Pallets roll sideways onto a vehicle between two straight guide rails. At each end of a rail this part leads in a pallet that arrives off line.

- The rail is 30 x 30 x 2 mm steel tube. It ends 105 mm short of the vehicle's side, and its end can be cut to suit.
- A pallet that is 30 mm off line at the vehicle's side must still be caught.
- A 2 mm cap closes the open end and finishes flush with the vehicle's side.
- The body begins 58 mm outboard of the rail's centre line.
- Rollers lie 25 mm below the rail's centre line.
- The deck pushes a pallet in with about 830 N. No step or edge may catch its boards.
- 240 a year, both hands.

To run on from the rail without a step, I use the same 30 x 30 x 2 tube in S235, sawn, welded on and painted with the rail. Before painting, the weld at the bend is ground flush on the pallet's side, where its bead would catch the boards.

The cap takes 2 of the 105 mm, so 103 remain. At 18 degrees the tube moves outward by 103 x tan 18° = 33 mm, enough for the 30 asked. Its outer corner then lies 49 mm from the rail's centre line, clear of the body at 58. At 25 degrees it would reach 65 and hit.

One end is cut at 9 degrees, half the bend, so that it meets an equal cut on the rail with matching outlines. The other is cut at 18 degrees and lies parallel to the vehicle's side, ready for a flat cap. Both are plain saw cuts, and the piece turned over fits the other hand.

CAD program (CadQuery, mm):

```python
"""Guide flare. The origin is the bend, on the rail's centre line; X runs along the flare, 18 degrees off the rail, and the body lies toward -Y."""

from math import cos, radians, tan
import cadquery as cq

HALF_WIDTH = 665
GUIDE = 30
GUIDE_WALL = 2
GUIDE_R = 3
GUIDE_HALF = 560
GUIDE_FLARE = 18
FLARE_RUN = HALF_WIDTH - GUIDE_WALL - GUIDE_HALF


def rounded_bar(start, length, width, height, radius):
    return (
        cq.Workplane("YZ", origin=(start, 0, 0))
        .rect(width, height)
        .extrude(length)
        .edges("|X")
        .fillet(radius)
    )


def box_section(start, length, width, height, wall, radius):
    outer = rounded_bar(start, length, width, height, radius)
    inner = rounded_bar(start, length, width - 2 * wall, height - 2 * wall, radius - wall)
    return outer.cut(inner)


FLARE_LENGTH = FLARE_RUN / cos(radians(GUIDE_FLARE))
start = 0
end = FLARE_LENGTH
start_mitre = -GUIDE_FLARE / 2
end_mitre = -GUIDE_FLARE

tube = box_section(start - GUIDE, end - start + 2 * GUIDE, GUIDE, GUIDE, GUIDE_WALL, GUIDE_R)

# Side view of the tube between its two mitres, wider than the section
start_shift = GUIDE * tan(radians(start_mitre))
end_shift = GUIDE * tan(radians(end_mitre))
mitred = (
    cq.Workplane("XY")
    .polyline([
        (start - start_shift, -GUIDE),
        (end - end_shift, -GUIDE),
        (end + end_shift, GUIDE),
        (start + start_shift, GUIDE),
    ])
    .close()
    .extrude(GUIDE, both=True)
)

result = tube.intersect(mitred)
```
